- Closes the hub of a folding two-blade propeller, keeps the blades on their pivots and steadies the pivots' tops.
- Datum: the shaft's axis, on the hub's central post, which is flat on top and measures 25 × 16 mm.
- Pivots: two bosses of 9.97 mm, 25 mm to either side, standing 1.5 mm above the post, each with an M4 thread in its end. They are held to a position of 0.025 mm.
- On the post, 10 mm to either side, sit two screw heads, 5.5 mm wide and 3 mm high. They hold the hub to the motor and must come out with the cap in place.
- Under the cap lie washers of 20 mm diameter round each boss.
- Load: each blade pulls outward with 1,450 N at 6,000 rpm; the cap takes up to half.
- Any cap must fit any hub. 1,200 a year.

The cap works as a tie bar between two pivots that are pulled apart, and its screws should carry none of that pull. So each boss enters a 10 mm seat, 1.5 mm deep. The cap then rests on both bosses and on the post at once, and the M4 screws clamp metal to metal through 4.5 mm holes.

I mill it from 7075, 3.5 mm thick and 70 mm long. The ends have a 10 mm radius, to cover the washers, and the middle is 22 mm wide. At a seat about 46 mm² of metal is left, so half of one blade's pull gives 725 / 46 = 16 MPa.

Two 6.5 mm holes let the hub's screw heads through, and the heads stay below the top face.

The seats, like the bosses, are held to a position of 0.025 mm. At worst the pitches of cap and hub then differ by 0.025 + 0.025 = 0.05 mm, but the bosses have only 0.03 mm of play, so as drawn some caps won't go on some hubs. Before any are made, the seats must be opened to 10.05 mm: that gives 0.08 mm of play and leaves 0.03 mm for the tolerances on the two diameters. The seats are cut from below in one set-up with the outline.

CAD program (FreeCAD, mm):

```python
"""Hub cap."""

import math
import FreeCAD as App
import Part
from FreeCAD import Vector

PZ = Vector(0, 0, 1)
SIDES = (1, -1)
CLEAR = {3: 3.4, 4: 4.5}


def sin(a): return math.sin(math.radians(a))


def cos(a): return math.cos(math.radians(a))


BLADE_PIVOT = 25
HUB_SCREW = 10
HUB_WAIST = 11
HUB_END_R = 10
HUB_CAP_T = 3.5
HUB_CAP_HOLE = 6.5
BOSS_D = 10
BOSS_SPIGOT = 1.5


def hub_outline():
    lean = 2 * math.degrees(math.atan((HUB_WAIST - HUB_END_R) / BLADE_PIVOT))
    x, y = BLADE_PIVOT + HUB_END_R * sin(lean), HUB_END_R * cos(lean)
    edges = []
    for side in SIDES:
        start = Vector(side * x, side * y, 0)
        middle = Vector(-side * x, side * y, 0)
        end = Vector(-side * x, -side * y, 0)
        edges.append(Part.Arc(start, Vector(0, side * HUB_WAIST, 0), middle).toShape())
        edges.append(Part.Arc(middle, Vector(-side * (BLADE_PIVOT + HUB_END_R), 0, 0), end).toShape())
    return Part.Face(Part.Wire(edges))


PIVOTS = [Vector(s * BLADE_PIVOT, 0, 0) for s in SIDES]


def hole(radius, at):
    return Part.makeCylinder(radius, HUB_CAP_T + 2, at - PZ)


p = hub_outline().extrude(PZ * HUB_CAP_T)
for s in SIDES:
    p = p.cut(hole(HUB_CAP_HOLE / 2, Vector(s * HUB_SCREW, 0, 0)))
p = p.cut(hole(4 / 2, Vector(0, 0, 0)))
for pivot in PIVOTS:
    p = p.cut(Part.makeCylinder(BOSS_D / 2, BOSS_SPIGOT, pivot))
    p = p.cut(hole(CLEAR[4] / 2, pivot))

result = p
Part.show(result)
```
